One pin for six hinges on a forklift: both ends of the reach cylinder, both ends of the tilt cylinder and the two fork pivots. That makes 1,200 a year.

All six joints measure 62 mm over their outer faces and have 25 mm holes. At a cylinder, a 30 mm eye sits between two welded lugs of 15, with 1 mm of gap on each side. At a pivot, a 20 mm bushed plate sits between two lugs of 20.

The tilt cylinder is the worst case: 38 kN at every rated lift and 62 kN when its relief valve opens. The joints swing through a few degrees. Welding may leave the lugs up to 0.5 mm further apart. The pin goes in from one side and must come out with hand tools for service.

Bending governs. Half the force acts about 16 mm from the middle, so 62 kN gives 0.5 kN m, or about 325 MPa in a 25 mm pin; 38 kN gives 200. Plain structural steel would have almost nothing left at relief. I use 42CrMo4, hardened and ground, which also resists wear in the eyes.

A head, 32 × 4, stops the pin on one side. A standard circlip for 25 mm shafts holds the other and comes off with pliers. Its groove starts at 62.5, which takes up the half millimetre of welding scatter.

The shank is 24.94 mm, an easy fit in the reamed holes. A shallow relief under the head lets the grinding wheel run out, and the end has a 1 mm chamfer to find the far lug. The blank is turned from bar.

CAD program (OpenSCAD, mm):

```openscad
// Pin.

$fn = 96;

PIN_D = 25;
PIN_GRIP = 62;
END_PLAY = 0.5;  // of pins across welded lugs

CLIP_GROOVE = 23.9;  // DIN 471, 25 x 1.2
CLIP_SLOT = 1.3;

// A pin with a head behind z = 0, a relief under it, and a groove for its clip at the end of the grip.
module headed_pin(d, grip, head, groove, width) {
    r = d / 2 - 0.03;
    end = grip + width + 3;
    rotate_extrude()
        polygon([
            [0, -4], [head / 2, -4], [head / 2, 0],
            [r - 0.3, 0], [r - 0.3, width], [r, width],
            [r, grip], [groove / 2, grip], [groove / 2, grip + width], [r, grip + width],
            [r, end - 1], [r - 1, end], [0, end]
        ]);
}

headed_pin(PIN_D, PIN_GRIP + END_PLAY, 32, CLIP_GROOVE, CLIP_SLOT);
```
